- The tread of an omni wheel: it grips along the wheel's rolling direction and turns freely across it.
- It is fixed to a brass bush, 4.5 mm outside and 19.6 long, which turns on a pin.
- Datum: the bush's middle, 40.5 mm from the wheel's axis. The pin lies along a tangent.
- The rim to be followed has a radius of 50 mm.
- A row has nine rollers, 40° apart. A second row, 20 mm beside it, stands half a pitch off. Together they must leave no gap in the rim.
- The opening in the wheel is 20.2 mm long and 20.8 mm across at its middle.
- 30 N may rest on one roller.
- Hard, dry indoor floors.
- 144 a year.

To reach the rim from 40.5 mm, the roller must be 19 mm across at its middle. Its crown is an arc of 50 mm radius, so the wheel rolls as a circle and not as a polygon. The ends come down to about 17 mm.

Each roller has to cover at least 20° of rim, a chord of 17.4 mm. I make it 19 mm long. After the 0.6 mm edge rounding the crown still covers 20.8°, so the two rows overlap slightly.

Natural rubber grips a hard floor well. It is pressed in a mould with the bush held on a mandrel, and bonds to it there. At 144 a year a single simple mould is enough, and no roller has to be glued.

The rubber is 0.3 mm shorter than the bush at each end. Brass then runs against the wheel's frame, and the rubber doesn't rub.

CAD program (CadQuery, mm):

```python
"""Roller."""

import math
import cadquery as cq

WHEEL_D = 100
ROLLER_D, ROLLER_L, ROLLER_EDGE = 19, 19, 0.6
ROLLER_RING = (WHEEL_D - ROLLER_D) / 2
BUSH_D = 4.5


def barrel_section(d, length, bore=0):
    """Half section of a roller, whose crown follows the wheel's rim."""
    end_r = math.sqrt((ROLLER_RING + d / 2) ** 2 - (length / 2) ** 2) - ROLLER_RING
    return (
        cq.Workplane("XZ")
        .moveTo(end_r, -length / 2)
        .lineTo(bore / 2, -length / 2)
        .lineTo(bore / 2, length / 2)
        .lineTo(end_r, length / 2)
        .threePointArc((d / 2, 0), (end_r, -length / 2))
        .close()
    )


roller = (
    barrel_section(ROLLER_D, ROLLER_L, BUSH_D)
    .revolve(360, (0, 0, 0), (0, 1, 0))
    .faces("|Z")
    .edges(cq.selectors.RadiusNthSelector(-1))
    .fillet(ROLLER_EDGE)
)

result = roller
```
